Between the two boards of an optical encoder, something has to hold them apart, keep dust off the code disc and aim the LED. Datum: the base plate's surface at z = 0, and the shaft axis.

- Below: a seat 58.3 mm across with a rim 1 mm high. A detector board reaches out to 26.5 mm radius.
- Above: a round board, 58 mm across, its underside at z = 9.5.
- Three M2.5 screws run through everything at 25 mm radius, at 90°, 210° and 330°.
- Inside turns a glass disc, 33.2 mm across, up to z = 3.8. Its hub and screw, within 13 mm diameter, reach z = 7.5.
- The LED hangs from the upper board at (0, −14.5). Its can is 4.7 mm across, with a 5.4 mm rim near the board, and its lens ends at z = 4.5.
- A pin header, 11.4 x 2.1 mm, joins the boards at (0, −23.5).

It runs at about 100 °C. We need 50,000 a year.

One moulding in glass-filled PPS does all three jobs and keeps its size at 100 °C.

The ring is 58 mm across with a 1.5 mm wall, which leaves 1 mm round the detector board. Its full 9.5 mm height sets the distance between the boards, so the header's pins carry no clamping load. Three 6 mm towers, merged into the wall, take the screws and stay over 5 mm clear of the disc.

The LED sits in a pocket whose bore narrows to about 0.05 mm a side round the can, so its aim doesn't depend on bent leads. A wider, shallow recess takes its rim. The pocket is 4.5 mm deep and ends 1.2 mm above the disc.

Two arms at 45° carry the pocket from the wall. They pass on either side of the header, where a single straight arm would run into it. The tall walls have draft, so the part leaves the mould without slides.

CAD program (CadQuery, mm):

```python
"""Dust ring. It closes the disc's chamber, carries the encoder board, and holds the LED over the disc's tracks."""

import math
import cadquery as cq

MOULD_DRAFT = 1
ROOT_R = 0.5  # in the inside corners of castings and mouldings
CLEAR = {2: 2.2, 2.5: 2.8, 3: 3.4, 4: 4.5}
ENCODER_D, ENCODER_PCD, ENCODER_SCREW_ANGLE = 58, 50, 90
WALL = 1.5
OPTIC_R = 14.5
DUST_RING_H, TOWER_D = 9.5, 6
LED_D = 4.7
LED_RIM_D = 5.4
LED_ARM_H = 4.5
COVER_DRAFT = 0.7


def turned(point, angle):
    c, s = math.cos(math.radians(angle)), math.sin(math.radians(angle))
    return (point[0] * c - point[1] * s, point[0] * s + point[1] * c)


def around(point, count, start=0):
    return [turned(point, start + 360 * k / count) for k in range(count)]


ENCODER_SCREWS = around((ENCODER_PCD / 2, 0), 3, ENCODER_SCREW_ANGLE)


def drafted(point, diameter, height, angle):
    """A disc extruded down from the top face, with its wall leaning inward by that angle."""
    top = diameter / 2
    bottom = top - height * math.tan(math.radians(angle))
    return cq.Workplane(obj=cq.Solid.makeCone(bottom, top, height, pnt=cq.Vector(*point, DUST_RING_H - height)))


def opening(z):
    """The outline inside the ring at that height, around the towers and their root fillets."""
    lean = (DUST_RING_H - z) * math.tan(math.radians(COVER_DRAFT))
    bore, tower, root = inside + lean, TOWER_D / 2 - lean, ROOT_R + lean
    pitch = ENCODER_PCD / 2

    # centre of a root fillet, beside a tower on the x axis
    to_axis, to_tower = inside - ROOT_R, TOWER_D / 2 + ROOT_R
    x = (to_axis**2 + pitch**2 - to_tower**2) / (2 * pitch)
    y = math.sqrt(to_axis**2 - x**2)

    # the fillet's ends and middle
    wx, wy = x * bore / to_axis, y * bore / to_axis
    tx, ty = pitch + (x - pitch) * tower / to_tower, y * tower / to_tower
    dx, dy = x / to_axis + (pitch - x) / to_tower, y / to_axis - y / to_tower
    mx, my = x + root * dx / math.hypot(dx, dy), y + root * dy / math.hypot(dx, dy)

    arcs = [
        ((mx, -my), (tx, -ty)),
        ((pitch - tower, 0), (tx, ty)),
        ((mx, my), (wx, wy)),
        (turned((bore, 0), 60), turned((wx, -wy), 120)),
    ]
    outline = cq.Workplane("XY", origin=(0, 0, z)).moveTo(*turned((wx, -wy), ENCODER_SCREW_ANGLE))
    for k in range(3):
        angle = ENCODER_SCREW_ANGLE + 120 * k
        for middle, end in arcs:
            outline = outline.threePointArc(turned(middle, angle), turned(end, angle))
    return outline.close().val()


def led_pocket():
    rim = (
        cq.Workplane("XY", origin=(0, -OPTIC_R, DUST_RING_H))
        .circle((LED_RIM_D + 0.2) / 2)
        .extrude(-1.1)
    )
    return drafted((0, -OPTIC_R), LED_D + 0.25, LED_ARM_H, MOULD_DRAFT).union(rim)


def led_arm(angle):
    lean = LED_ARM_H * math.tan(math.radians(MOULD_DRAFT))
    along = turned((1, 0), angle)
    across = turned((0, 1), angle)
    plane = cq.Plane(origin=(0, -OPTIC_R, DUST_RING_H), xDir=(*across, 0), normal=(*along, 0))
    return (
        cq.Workplane(plane)
        .polyline([
            (-WALL / 2, 0),
            (WALL / 2, 0),
            (WALL / 2 - lean, -LED_ARM_H),
            (-WALL / 2 + lean, -LED_ARM_H),
        ])
        .close()
        .extrude(ENCODER_D / 2)
    )


inside = ENCODER_D / 2 - WALL
ring = drafted((0, 0), ENCODER_D, DUST_RING_H, COVER_DRAFT)
ring = ring.cut(cq.Workplane(obj=cq.Solid.makeLoft([opening(0), opening(DUST_RING_H)], True)))
for screw in ENCODER_SCREWS:
    ring = ring.cut(drafted(screw, CLEAR[2.5], DUST_RING_H, -COVER_DRAFT))

# the LED's pocket, on two arms that straddle the header
arms = (
    led_arm(-135)
    .union(led_arm(-45))
    .intersect(cq.Workplane("XY").circle(inside + WALL / 2).extrude(DUST_RING_H))
    .union(drafted((0, -OPTIC_R), LED_RIM_D + 2 * WALL, LED_ARM_H, MOULD_DRAFT))
)
ring = ring.union(arms).cut(led_pocket())

result = ring
```
